- Ends the air hose of a rehabilitation glove; a user with one good hand plugs it into the pump unit.
- Datum: the socket's mouth.
- The socket's bore is 6.6 mm to a depth of 3.6 mm, then narrows to 5.7 mm from 4.8 to 11 mm.
- Two keyways, 2.4 mm wide and 8.1 mm across, lead to a groove from 1.5 to 3.4 mm deep. It ends at stops after a quarter turn. A small nub before each stop stands in to a radius of 3.75 mm.
- Soft polyurethane hose, 7 mm outside, 4 mm inside.
- Air from 0.6 bar of suction to 1.3 bar; no leak that the hand would feel.
- A 30 N tug on the hose must not part it.
- Made 20,000 times a year.

One hand must push, turn and feel the lock. Two lugs, 7.8 mm across and 2 mm wide, pass the keyways and turn in the groove. They are 0.15 mm too large for the nubs, so they click past them before the stop. Acetal slides well and springs back after each click. The tug puts 30 N / 6.4 mm² = 5 MPa of shear on the lugs.

The 5.5 mm stem seals in the narrow bore, beyond the lugs. Its groove, 4.15 mm in diameter, takes a 4 x 1 mm O-ring; the 0.775 mm left to the bore squeezes it by 22%.

The grip is 13 mm long and 11 mm across, with five ribs on a 6.6 mm core, which also keeps the moulding free of a thick lump. Behind it a barb with a 5 mm ridge stretches the 4 mm hose.

The ribs run round the grip, so they help the push and the pull only. By them alone, a pinch of 20 N at a friction of 0.4 turns it with no more than 20 N x 0.4 x 11 mm = 88 N mm. So the grip has two wings in line with the lugs, 16 mm across and 2.5 mm thick, with rounded edges; 20 N on each, 7 mm from the axis, gives 280 N mm.

The plug is moulded lying down. Barb, ribs, wings, lugs and groove then open with the two halves, and two pins form the bore.

The part in CadQuery (millimetres):

```python
"""Hose plug."""

import cadquery as cq

HOSE_BARB = (4.6, 5, 2.4, 7, 3.6)
BARB_LEAD = 0.6  # the nose is chamfered to less than the bore of its tube
SOCKET_THROAT = 6.6
SOCKET_BORE = 5.7
GRIP_D, GRIP_L, GRIP_CORE, GRIP_RIBS, RIB_GAP = 11, 13, 6.6, 5, 1
GRIP_WING_W, GRIP_WING_T = 16, 2.5  # two wings to turn it by, in line with the lugs: across both, thick
STEM_L, GROOVE_D, GROOVE_W, GROOVE_AT = 10, 4.15, 1.4, 7.5  # for an O-ring 4 x 1, squeezed 22%
BAYONET_D, BAYONET_W, BAYONET_AT, BAYONET_L = 7.8, 2, 1.6, 1.6


def turned(profile):
    """A solid round the X axis from (x, radius) points."""
    points = [(profile[0][0], 0), *profile, (profile[-1][0], 0)]
    return cq.Workplane("XY").polyline(points).close().revolve(360, (0, 0, 0), (1, 0, 0))


def barb_profile(barb, shoulder):
    shank, ridge, _, length, nose = barb
    return [(shoulder, shank / 2), (shoulder + 0.45 * length, shank / 2), (shoulder + 0.5 * length, ridge / 2), (shoulder + length - BARB_LEAD, shank / 2), (shoulder + length, nose / 2)]


def plug_bores(reach=0):
    """From either end, to meet in the grip."""
    passage = HOSE_BARB[2] / 2
    return [turned([(x + side * (reach + 0.1), passage + 0.05), (x, passage + 0.05), (GRIP_L / 2, passage - 0.1)]) for side, x in ((-1, -STEM_L), (1, GRIP_L + HOSE_BARB[3]))]


stem, neck, groove, grip = SOCKET_BORE / 2 - 0.1, SOCKET_THROAT / 2 - 0.15, GROOVE_D / 2, GRIP_D / 2
step, pitch = -BAYONET_AT - BAYONET_L, (GRIP_L + RIB_GAP) / GRIP_RIBS
gaps = [point for x in (k * pitch for k in range(1, GRIP_RIBS)) for point in ((x - RIB_GAP, grip), (x - RIB_GAP + 0.05, GRIP_CORE / 2), (x - 0.05, GRIP_CORE / 2), (x, grip))]
body = turned([(-STEM_L, stem - 0.5), (0.7 - STEM_L, stem), (-GROOVE_AT - GROOVE_W / 2, stem), (-GROOVE_AT - GROOVE_W / 2, groove), (GROOVE_W / 2 - GROOVE_AT, groove), (GROOVE_W / 2 - GROOVE_AT, stem), (step - 1, stem), (step, neck), (0, neck), (0.2, grip - 0.4), (0.6, grip), *gaps, (GRIP_L - 0.5, grip), (GRIP_L - 0.05, grip - 0.4), *barb_profile(HOSE_BARB, GRIP_L)])

wings = (
    cq.Workplane("XY", origin=(GRIP_L / 2, 0, 0))
    .box(GRIP_L - 2, GRIP_WING_W, GRIP_WING_T)
    .edges("|Z")
    .fillet(2)
    .faces("|Z")
    .edges()
    .fillet(0.5)
)

lug_r, lug_z = BAYONET_D / 2, BAYONET_W / 2
lug_y = (lug_r**2 - lug_z**2) ** 0.5
lugs = (
    cq.Workplane("YZ")
    .workplane(offset=-BAYONET_AT)
    .moveTo(-lug_y, -lug_z)
    .lineTo(lug_y, -lug_z)
    .threePointArc((lug_r, 0), (lug_y, lug_z))
    .lineTo(-lug_y, lug_z)
    .threePointArc((-lug_r, 0), (-lug_y, -lug_z))
    .close()
    .extrude(-BAYONET_L)
)

plug = wings.union(body).union(lugs)
for bore in plug_bores():
    plug = plug.cut(bore)

result = plug
```
